A powered ankle brace has two plastic shells joined at each side of the ankle by a rubber flexure. This part holds one end of a flexure against the outside of a shell.

- Shell wall: polypropylene, 5 mm thick, flat here; it may be drilled to suit.
- Flexure end: 6 mm thick, a 14 mm round eye with a 10.8 mm wide neck toward the hinge.
- A 6 mm sleeve nut passes through wall and eye and ends 8 mm outside the wall. An M4 screw tightens on its end.
- The hinge pivot is 17 mm from the nut's axis. A matching part on the other shell swings up to 19 degrees about it and tips slightly toward this one, without touching.
- Pull toward the hinge: 280 N rated, 650 N peak.
- Worn against clothing; 20 a year.

At 20 a year I mill the cap from polypropylene, which is light and matches the shell.

It is a 32 mm disc, so its edge stops 1 mm short of the pivot. Above 5 mm height the edge slopes back by 30 degrees, which gives the tipping neighbour room. The top is 8 mm high, level with the sleeve nut.

The pocket is 5.9 mm deep, so the 6 mm flexure is nipped by 0.1 mm. It is 14.2 mm wide round the eye and narrows to 11 mm at the neck, which keys the flexure in place.

Two 8 mm pegs enter holes drilled in the wall and stop the cap turning or sliding. Even if they took the whole 650 N, their 100 mm² would see 6.5 MPa. They are 4.8 mm long and stay below the wall's inner face. Outside, the raised part is rounded by 4 mm so that clothing slides over it.

The model, in OpenSCAD:

```openscad
// Joint cap.

$fn = 96;
eps = 0.01;

WALL = 5;
CAP_D = 32;  // the flexure's pocket is a cap of its own, as one formed in the shell would lock the shell on its mould
CAP_HEIGHT = 8;
CAP_RIM = 2;
BLISTER_D = 22;
BLISTER_CROWN = 4;
BLISTER_FOOT = 2;
HOOD_END = [5, 30];  // above this height the hood slopes back by this angle, clear of the other cap
PEG_D = 8;
PEG_L = WALL - 0.2;
PEG_R = 11.5;
PEG_ANGLES = [45, 135];  // two pegs key each cap to its shell
PEG_CHAMFER = 0.4;
POCKET_W = 14.2;
POCKET_DEPTH = 5.9;
FLANGE_NUT_HOLE = 6.1;
PLAY = 0.04;

HOOD_TOP = CAP_D / 2 - (CAP_HEIGHT - HOOD_END[0]) * tan(HOOD_END[1]);
CAP_MOUTH = 11;  // the pocket narrows behind the flexure's eye and keys it in the cap

function arc(centre, r, from, to, steps = 24) =
    [for (i = [0 : steps]) let (a = from + (to - from) * i / steps) centre + r * [cos(a), sin(a)]];

// Round the flexure's eye, and on toward the hinge.
module hooded(diameter, width) {
    circle(d = diameter);
    translate([-width / 2, -CAP_D]) square([width, CAP_D]);
}

// Half section of the rim and the blister, with its rounded foot and crown.
module blister_section() {
    foot = BLISTER_FOOT - 0.01;
    polygon(concat(
        [[0, 0], [CAP_D, 0], [CAP_D, CAP_RIM]],
        arc([BLISTER_D / 2 + foot, CAP_RIM + foot], foot, 270, 180),
        arc([BLISTER_D / 2 - BLISTER_CROWN, CAP_HEIGHT - BLISTER_CROWN], BLISTER_CROWN, 0, 90),
        [[0, CAP_HEIGHT]]
    ));
}

module blister() {
    rotate_extrude() blister_section();
    rotate([90, 0, 0]) linear_extrude(CAP_D) {
        blister_section();
        mirror([1, 0]) blister_section();
    }
}

module hood() {
    rotate_extrude()
        polygon([[0, 0], [CAP_D / 2, 0], [CAP_D / 2, HOOD_END[0]], [HOOD_TOP, CAP_HEIGHT], [0, CAP_HEIGHT]]);
}

module peg() {
    r = (PEG_D - PLAY) / 2;
    rotate_extrude()
        polygon([[0, -PEG_L], [r - PEG_CHAMFER, -PEG_L], [r, PEG_CHAMFER - PEG_L], [r, eps], [0, eps]]);
}

difference() {
    union() {
        intersection() {
            blister();
            hood();
        }
        for (a = PEG_ANGLES)
            rotate(a) translate([PEG_R, 0, 0]) peg();
    }
    translate([0, 0, -eps]) linear_extrude(POCKET_DEPTH + eps) hooded(POCKET_W, CAP_MOUTH);
    translate([0, 0, -eps]) cylinder(d = FLANGE_NUT_HOLE, h = CAP_HEIGHT + 2 * eps);
}
```
